Mud thrown up by the left rear wheel of a 1/10 crawler must be kept off its frame and body by a wheel arch, 5,000 of which are needed a year. With the datum on the ground midway between the axles (x left, y rear, z up), it hangs on the rail's outer face at x = 37 by M3 screws at z = 128, y = 117 and 180; a shock tower stands on that face from y = 124.5 to 162.5, the heads of two frame screws, 5.7 mm across, at z = 128, y = 213.5 and 220.5, and a shock 16 mm across rises from (54, 146.5, 84) to (51, 137, 175). The tyre, 118 mm in diameter and 46 wide, is centred at (108, 156.5, 59), rises by up to 28 mm and leans 13 degrees as it does, while branches and stones knock the arch from outside.

The arch is a 1.6 mm skin of ABS, injection moulded, which takes knocks and looks right unpainted. Its radius is 73 mm, struck from a point above and behind the wheel's centre, so the tyre can rise and lean inside it. It reaches out to x = 123 and ends in a small lip.

The tower and shock stand where the inner wall would be. An opening from above clears them, out to x = 62.5, and a raised tub joins its edge to the arch. The opening widens downward because the core that forms it leaves that way.

The inner wall lies flat against the rail, with 3.2 mm holes for the screws. Beside the rear screw, gussets run from this wall up to the skin, so a knock on the arch does not simply bend the wall. They are 1.2 mm thick at their lower end, but their draft of 0.6 degrees a side brings them to between 1.6 and 1.9 mm at the 1.6 mm skin, which will show sink marks above them. Before the mould is made they must be thinned to 0.95 mm at the skin, which is 60% of its thickness, with a draft of 0.25 degrees a side, which leaves 0.7 mm at the lower end of the tallest. Behind the axle the wall continues under the rail as a skirt. Low ribs stand on the outside of the arch.

The model, in FreeCAD:

```python
"""Left rear fender."""

import math

import FreeCAD as App
import Part
from FreeCAD import Vector

DRAFT, SEAT_DRAFT = 1, 0.6  # degrees: on mouldings, and on their faces that something bears on
CLEAR = {2: 2.2, 2.5: 2.7, 3: 3.2}  # clearance holes
RAIL_X = 37
RAIL_HIGH = 128
BRACKET_Y = (168, 180, 189)  # the rail's holes for a bracket that only the right-hand rail carries here; the fender's rear screw takes the middle one
SKIN = 1.6
REAR_ARCH, REAR_ARCH_R, REAR_FENDER_X = (165, 85), 73, 123
REAR_LIP = 3.5
FENDER_GAP, REAR_FENDER_SCREWS, HEAD_ROOM = 0.04, (117, BRACKET_Y[1]), 3.4  # the bodywork is notched round the heads of the frame's screws
AXES = {"X": Vector(1, 0, 0), "Y": Vector(0, 1, 0), "Z": Vector(0, 0, 1)}
# Outlines are (y, z) along X, (x, z) along Y and (x, y) along Z
TURNS = {"X": App.Rotation(Vector(1, 1, 1), 120), "Y": App.Rotation(Vector(1, 0, 0), 90), "Z": App.Rotation()}


def poly(*corners):
    """A polygon, as a function that gives its wire for an inset. A convex corner (u, v, r) is rounded with r."""
    flat = [c[:2] for c in corners]
    clockwise = sum(a[0] * b[1] - a[1] * b[0] for a, b in zip(flat, flat[1:] + flat[:1])) < 0
    ring = corners[::-1] if clockwise else corners
    points = [Vector(c[0], c[1], 0) for c in ring]

    def outline(inset=0):
        arcs, ends = [], []
        for k, (p, c) in enumerate(zip(points, ring)):
            before = (p - points[k - 1]).normalize()
            after = (points[(k + 1) % len(points)] - p).normalize()
            n1, n2 = AXES["Z"].cross(before), AXES["Z"].cross(after)
            mitre = (n1 + n2) * (1 / (1 + n1.dot(n2)))
            corner = p + mitre * inset
            if len(c) > 2 and c[2]:
                r = c[2] - inset
                centre = corner + mitre * r
                start, end = centre - n1 * r, centre - n2 * r
                middle = centre + (corner - centre).normalize() * r
                arcs.append(Part.Arc(start, middle, end).toShape())
                ends.append((start, end))
            else:
                arcs.append(None)
                ends.append((corner, corner))
        edges = []
        for k, arc in enumerate(arcs):
            if arc:
                edges.append(arc)
            edges.append(Part.LineSegment(ends[k][1], ends[(k + 1) % len(ends)][0]).toShape())
        return Part.Wire(edges)

    return outline


def rect(u0, v0, u1, v1, r=0):
    return poly((u0, v0, r), (u1, v0, r), (u1, v1, r), (u0, v1, r))


def slot(d, a, b):
    a, b = Vector(a[0], a[1], 0), Vector(b[0], b[1], 0)
    along = (b - a).normalize()
    across = AXES["Z"].cross(along)

    def outline(inset=0):
        r = d / 2 - inset
        s = across * r
        return Part.Wire([
            Part.LineSegment(a - s, b - s).toShape(),
            Part.Arc(b - s, b + along * r, b + s).toShape(),
            Part.LineSegment(b + s, a + s).toShape(),
            Part.Arc(a + s, a - along * r, a - s).toShape(),
        ])

    return outline


def prism(outline, a, b, axis="Z", draft=DRAFT):
    """The outline, true at level a, drawn along the axis to level b and narrowing by its draft."""
    base = outline(0)
    base.Placement = App.Placement(AXES[axis] * a, TURNS[axis])
    if not draft:
        return Part.Face(base).extrude(AXES[axis] * (b - a))
    end = outline(abs(b - a) * math.tan(math.radians(draft)))
    end.Placement = App.Placement(AXES[axis] * b, TURNS[axis])
    return Part.makeLoft([base, end], True, True)


def spun(profile, at):
    """A body of revolution along X from corners (radius, level) or (radius, level, rounding)."""
    section = poly(*[(c[1], at[0] + c[0], *c[2:]) for c in profile])(0)
    section.translate(Vector(0, 0, at[1]))
    return Part.Face(section).revolve(Vector(0, at[0], at[1]), AXES["X"], 360)


def lean(height):
    """How far a seat's draft carries it over that height."""
    return height * math.tan(math.radians(SEAT_DRAFT))


def plate(outline, lo, hi, parting, level):
    """A plate from lo to hi along Y. It is drafted along Z, and has its stated thickness at that level."""
    grow = lean(abs(level - parting))
    lo_end, hi_end = lo - grow + lean(45), hi + grow - lean(45)
    section = poly((lo_end, parting - 45), (hi_end, parting - 45), (hi + grow, parting),
                   (hi_end, parting + 45), (lo_end, parting + 45), (lo - grow, parting))
    slab = prism(section, 0, 100, "X", 0)
    return prism(outline, lo - 1, hi + 1, "Y", 0).common(slab)


def arch(centre, radius, outer, deep, w):
    """A wheel arch as a solid drum; with a wall w, the room under its skin, which is open inside the lip."""
    lip = [(radius - deep, outer - w), (radius - deep, outer + 5), (0, outer + 5)] if w > 0 else [(radius - deep, outer), (0, outer)]
    return spun([(0, 30), (radius - w, 30), (radius - w, outer - 1.3 - w, 2.2 - w), *lip], centre)


def inner_wall(w):
    """All that lies outboard of a fender's wall against the rail."""
    x = RAIL_X + FENDER_GAP + w
    return prism(poly((x + lean(-48), RAIL_HIGH - 48), (140, 80), (140, 200), (x + lean(72), RAIL_HIGH + 72)), -300, 300, "Y", 0)


def arch_rib(centre, radius, x0, x1, y0, y1, high=0.9):
    band = spun([(radius - 0.6, x0), (radius + high, x0 + 1.6), (radius + high, x1 - 1.6), (radius - 0.6, x1)], centre)
    return band.common(prism(rect(x0 - 3, y0, x1 + 3, y1), centre[1], 200))


def opening(outline):
    """Through a fender from above; the core forms it, so it widens downward."""
    return prism(outline, 175, 80, draft=-SEAT_DRAFT)


def head_notch(front, rear, z):
    """In a wall against the rail, from below, over the heads of the frame's screws from front to rear."""
    return prism(rect(RAIL_X - 1, front - HEAD_ROOM, RAIL_X + 3, rear + HEAD_ROOM), z + HEAD_ROOM, z - 10, draft=-DRAFT)


def gussets(ys, low, high):
    """Gussets in the room under a fender, from its wall beside the screws up to its skin"""
    outline = poly((RAIL_X, low), (RAIL_X + 4, low), (RAIL_X + 22, high), (RAIL_X, high))
    return [plate(outline, y - 0.6, y + 0.6, high, low) for y in ys]


SKIRT_TOP, SKIRT_Y, REAR_GUSSETS = 123.5, (184, 224), (175, 186, 203)


def rear_fender_body(w):
    step = poly((99.6 + w, 90), (100.2 + w, 133.3 - w, 3 - w), (124, 144.4 - 1.1 * w), (124, 90))
    solid = arch(REAR_ARCH, REAR_ARCH_R, REAR_FENDER_X, REAR_LIP, w)
    solid = solid.fuse(prism(rect(20, 121 + w, 75 - w, 159 - w, 3.6 - w), 95, 161.5 - w))  # the tub round the shock
    solid = solid.fuse(prism(step, 20, 80, "X", 0).common(prism(rect(10, 80, 73.5 - w, 140), 80, 150)))
    solid = solid.removeSplitter().common(inner_wall(w))
    if w:
        for gusset in gussets(REAR_GUSSETS, SKIRT_TOP + 1, 158):
            solid = solid.cut(gusset)
    return solid


def rear_skirt():
    """The inner wall goes on under the rail, behind the axle."""
    front, rear = SKIRT_Y
    outline = poly((front, SKIRT_TOP + 1), (front + 3, 105, 3), (rear - 14, 97), (rear - 0.5, 97), (rear, SKIRT_TOP), (205, SKIRT_TOP), (205, SKIRT_TOP + 1))
    return prism(outline, 30, 45, "X", 0).common(inner_wall(0).cut(inner_wall(SKIN)))


fender = rear_fender_body(0)
boss = prism(slot(8, (53, 110), (65, 110)), 125, 150)
boss = boss.common(prism(poly((100, 120), (100, 134.4), (120, 143.7), (120, 120)), 40, 80, "X", 0))
fender = fender.fuse(boss).removeSplitter()
fender = fender.cut(rear_fender_body(SKIN))
cheek = poly((RAIL_X + 1, 160.5), (54, 160.5), (47, 171, 2), (RAIL_X + 1.3, 171, 2))
fender = fender.fuse(plate(cheek, 122.3, 123.7, 160, 165)).removeSplitter()  # the cheek in front of the tower
for x0, x1 in ((77, 84.2), (82.4, 90)):
    fender = fender.fuse(arch_rib(REAR_ARCH, REAR_ARCH_R, x0, x1, 95, 235, 0.8))
fender = fender.fuse(arch_rib(REAR_ARCH, REAR_ARCH_R, 104, 119.5, 85, 245))
fender = fender.fuse(arch_rib(REAR_ARCH, REAR_ARCH_R, 76, 107, 85, 96, 0.65))  # closes the sunk panel between the ribs
fender = fender.removeSplitter()
fender = fender.common(prism(rect(80, 97, 250, 200), 0, 140, "X", 0))
fender = fender.cut(prism(rect(20, 80, 68.3, 250), 90, SKIRT_TOP))
fender = fender.cut(opening(poly((20, 124.2), (57, 124.2), (62.5, 128, 3), (62.5, 152, 3), (46.5, 152), (46.5, 163.5), (20, 163.5))))
fender = fender.cut(opening(poly((20, 206), (66, 206, 4), (68.5, 250), (20, 250))))
fender = fender.fuse(rear_skirt()).removeSplitter()
fender = fender.cut(head_notch(BRACKET_Y[0] - 4, BRACKET_Y[0], RAIL_HIGH))  # for a screw head on the right-hand rail only, whose fender is this one's mirror image
fender = fender.cut(prism(slot(3.6, (53, 110), (65, 110)), 150, 133.5))
for y in REAR_FENDER_SCREWS:
    fender = fender.cut(Part.makeCylinder(CLEAR[3] / 2, 4, Vector(RAIL_X - 1, y, RAIL_HIGH), AXES["X"]))

result = fender.removeSplitter()
Part.show(result)
```
